Panels 4 to 6 mm thick ride on a belt and must halt square against your part, which crosses the belt and carries on to a side fence. It has to stand 1 mm clear of the belt.

Datum: outer face of the conveyor's near side plate, belt surface. At 0 mm an M6 screw comes in along the part, 21 mm up, and enters 10 mm. At 700 mm the fence's flat face meets it, with another M6 screw on the same line that enters 15 mm. At 320 mm a sensor bracket sits on the side the panels touch, with two M4 screws 12 and 30 mm up.

Allow for someone pushing with 100 N at mid-length. The result should bend less than 0.5 mm. It is wiped wet.

A plain rectangular bar does everything here: a straight face for the panels and solid ends for the two screws. I saw it to 700 mm from 20 x 40 mm 6061 aluminium and anodise it against the wet.

The 40 mm stands upright. Centred on the screw line at 21 mm, the bar's underside comes 1 mm above the belt, so it catches 3 mm of the thinnest panel.

The push acts across the 20 mm side. Held only at its ends, the bar bends by 100 × 700³ / (48 × 69,000 × 26,667) = 0.39 mm.

Each end has an M6 thread in an 18 mm hole, deeper than either screw reaches. Two M4 threads, 18 mm apart, go through the bar for the sensor bracket.

CAD program (build123d, mm):

```python
"""Stop bar. x = 0 is the side plate's outer face. z = 0 is the floor, so the belt surface lies at z = 789.6. The panels meet the face at y = 860."""

from types import SimpleNamespace as Sizes
from build123d import *

CONVEYOR_WIDTH = 334
NOSE_D = 50
NOSE_Z = 760
BELT_T = 5
BED_DROP = 0.4
GUIDE_GAP = 1
BED_TOP = NOSE_Z + NOSE_D / 2 - BED_DROP
GUIDE_UNDERSIDE = BED_TOP + BELT_T + GUIDE_GAP
STOP_BAR = Sizes(y=850, section=(20, 40), length=700, fence=550)
STOP_BAR.z = GUIDE_UNDERSIDE + STOP_BAR.section[1] / 2
UP = (0, 0, 1)
LEFT = (-1, 0, 0)
RIGHT = (1, 0, 0)
BACK = (0, 1, 0)
UNDER = (Align.CENTER, Align.CENTER, Align.MAX)


def facing(way, points):
    return [Plane(p, z_dir=way).location for p in points]


def within(place, spots):
    return [place * s for s in spots]


def holes(spots, d, depth):
    with Locations(*spots):
        Cylinder(d / 2, depth, align=UNDER, mode=Mode.SUBTRACT)


def block(xs, ys, zs, mode=Mode.ADD):
    with Locations(tuple(sum(span) / 2 for span in (xs, ys, zs))):
        Box(*(abs(b - a) for a, b in (xs, ys, zs)), mode=mode)


def on_left(points, x=0):
    return facing(LEFT, [(x, y, z) for y, z in points])


def on_right(points, x=CONVEYOR_WIDTH):
    return facing(RIGHT, [(x, y, z) for y, z in points])


BAR_SPOTS = facing(UP, [(0, y, 0) for y in (-9, 9)])
BAR_HALF = STOP_BAR.section[0] / 2
BRACKET_T = 4
SENSOR_BRACKET = Sizes(width=36, below=16, above=22, swing=2.5, body_x=-4)
SENSORS = {"Sensor bracket": Sizes(x=320, y=STOP_BAR.y + BAR_HALF, rise=48, dip=17, face=Pos(0, 0, BRACKET_T)),
           "Tall sensor bracket": Sizes(x=STOP_BAR.length + BAR_HALF, y=STOP_BAR.y - BAR_HALF + STOP_BAR.fence, rise=78, dip=9, face=Rot(180, 0, 0))}
for eye in SENSORS.values():
    eye.place = Plane((eye.x, eye.y, STOP_BAR.z), x_dir=LEFT, z_dir=BACK).location
    eye.aim = Pos(SENSOR_BRACKET.body_x, eye.rise) * Rot(0, 0, -eye.dip) * eye.face
STOP_SENSOR, FENCE_SENSOR = SENSORS.values()

b, (w, h) = STOP_BAR, STOP_BAR.section
with BuildPart() as bar:
    block((0, b.length), (b.y - w / 2, b.y + w / 2), (b.z - h / 2, b.z + h / 2))
    holes(on_left([(b.y, b.z)]) + on_right([(b.y, b.z)], b.length), 6, 18)
    holes(within(STOP_SENSOR.place, BAR_SPOTS), 4, w)

result = bar.part
```
